Users of up to 150 kg sit on this cushion, on a gym machine that is busy all day. It is fixed to a flat plywood board about 430 mm long, which narrows from 480 mm at the rear to 307 mm at the front and has upright corners of 13 mm radius. A sewn vinyl cover, 0.8 mm thick, is pulled tight over it and stapled under the board. The user faces the narrow end, with a thigh passing on each side of it. The shop makes 300 seats a year.

The cover is limp, so the foam gives the seat its shape. It is polyurethane, moulded in one piece to the board's outline. A mould gives every cushion the same curves, which a sewn cover needs if it is to fit without creases.

The foam is about 69 mm deep at the ends and rises in a shallow arc to 77 mm at mid-length. The 8 mm crown keeps the vinyl stretched, where a flat top would let it wrinkle. Across the width the top is straight.

The front and rear top edges are rounded to about 29 mm, so that no hard edge presses into the legs. The side edges get about 13 mm, which keeps more of the narrow front usable and gives the cover's side seams a clear line to follow. The underside is flat for gluing to the board.

The part in FreeCAD (millimetres):

```python
"""Seat foam."""

import math

import FreeCAD as App
import Part
from FreeCAD import Vector

REAR, FRONT, LENGTH, THICK, CROWN = 482, 308, 432, 88, 8
PAD_CORNER = 30
PAD_EDGE = 14
BOARD_T = 18
VINYL = 0.8


def side_view(inset):
    """A pad seen from the side: a crowned face with round corners."""
    x, top = LENGTH / 2 - inset, THICK - inset
    a = Vector(-REAR, -x, BOARD_T)
    b = Vector(-REAR, x, BOARD_T)
    c = Vector(-REAR, x, top)
    d = Vector(-REAR, -x, top)
    outline = Part.Wire([
        Part.LineSegment(a, b).toShape(),
        Part.LineSegment(b, c).toShape(),
        Part.Arc(c, Vector(-REAR, 0, top + CROWN), d).toShape(),
        Part.LineSegment(d, a).toShape(),
    ])
    pad = Part.Face(outline).extrude(Vector(2 * REAR, 0, 0))
    corners = [e for e in pad.Edges if abs(e.CenterOfMass.z - top) < 0.001]
    return pad.makeFillet(PAD_CORNER - inset, corners)


def plan_view(inset):
    """A pad seen from above: it tapers from the rear to the front."""
    slope = (FRONT - REAR) / 2 / LENGTH
    y = LENGTH / 2 - inset
    middle = (REAR + FRONT) / 4 - inset * math.hypot(1, slope)
    rear, front = middle - slope * y, middle + slope * y
    outline = Part.makePolygon([
        Vector(-rear, -y, 0),
        Vector(rear, -y, 0),
        Vector(front, y, 0),
        Vector(-front, y, 0),
        Vector(-rear, -y, 0),
    ])
    return Part.Face(outline).extrude(Vector(0, 0, THICK + CROWN))


def cushion(inset):
    """A pad's shape above its board, inset under its vinyl; the board's back lies on z = 0."""
    pad = side_view(inset).common(plan_view(inset)).removeSplitter()
    faces = sorted(pad.Faces, key=lambda f: f.CenterOfMass.x)
    edges = [
        e
        for side in (faces[0], faces[-1])
        for e in side.Edges
        if e.CenterOfMass.z > BOARD_T + 0.001
    ]
    return pad.makeFillet(PAD_EDGE - inset, edges)


result = cushion(VINYL)
Part.show(result)
```
